The fast tool drive of our wrist has a small brushless motor, and this is its rotor shaft. It turns at about 5,000 rpm and passes 0.1 N m, 0.2 at peak, in dry air.

Positions along the axis, from the motor's front face at z = 0, plus toward the gear:
- Bearings: 4 × 8 × 3 mm, at z = -14.9 to -11.9 and -3.8 to -0.8. The shaft must keep their inner rings apart.
- Magnet rotor: 5 mm bore, 7 mm long, z = -11.3 to -4.3, bonded on.
- Gear input: 4 mm bore with a flat 1.42 mm from the centre, bonded on. Its back must stop at z = 0.5, and it may be reached up to z = 4.5.
- Encoder magnet: 4 mm bore, z = -18 to -16.2, bonded on.

We build four a year.

Everything slides on from the two ends, so the shaft is thickest in the middle. The rotor's seat is 4.96 mm across, which leaves 0.04 mm for the bond. It is 8.1 mm long, and its two ends are the shoulders that keep the bearings apart.

The journals are 4.005 mm, a light press. Beyond them the shaft drops to 3.98 mm, so bearings, gear input and encoder magnet pass freely to their places.

A flat 0.6 mm deep starts at z = 0.5 and runs to the front end. It drives the gear input, and its step is the stop that sets the input's position. The step stops it one way only; the bond keeps it from moving forward.

The flat is the weakest section. A 3.4 mm circle still fits inside it, and at 0.2 N m that circle sees 16 × 200 / (π × 3.4³) = 26 MPa. Plain 303 is ample and turns cleanly at this size. The shaft is solid, 22.5 mm long.

The part in CadQuery (millimetres):

```python
"""Fast shaft."""

import cadquery as cq

CLOSE = 0.02
BOND = 0.04
K5 = 0.01
FAST_RACE_BORE = 4
FAST_RACE_WIDTH = 3
FAST_GEAR_RING = 4.5  # size 14
WAVE_BACK = 0.5
FAST_MOTOR_ROTOR_BORE = 5
SHAFT_FLAT = 0.6
FAST_FRONT_RACE_Z = -3.8
FAST_REAR_RACE_Z = -14.9
FAST_SHAFT_END = -18

bore = FAST_RACE_BORE
width = FAST_RACE_WIDTH
rear_z = FAST_REAR_RACE_Z
front_z = FAST_FRONT_RACE_Z
back = FAST_SHAFT_END
front = FAST_GEAR_RING

# radii
journal = (bore + K5 / 2) / 2
end = (bore - CLOSE) / 2
seat = (FAST_MOTOR_ROTOR_BORE - BOND) / 2

shaft = (
    cq.Workplane("XZ")
    .polyline([
        (0, back),
        (end, back),
        (end, rear_z - 0.4),
        (journal, rear_z),
        (journal, rear_z + width),
        (seat, rear_z + width),
        (seat, front_z),
        (journal, front_z),
        (journal, front_z + width),
        (end, front_z + width + 0.4),
        (end, front),
        (0, front),
    ])
    .close()
    .revolve(360, (0, 0), (0, 1))
    .faces("<Z or >Z")
    .edges()
    .chamfer(0.3)
)

# flat at the front end
flat = (
    cq.Workplane("XY")
    .box(bore / 2 + SHAFT_FLAT, 2 * bore, front - WAVE_BACK, centered=(False, True, False))
    .translate((bore / 2 - SHAFT_FLAT, 0, WAVE_BACK))
)

result = shaft.cut(flat)
```
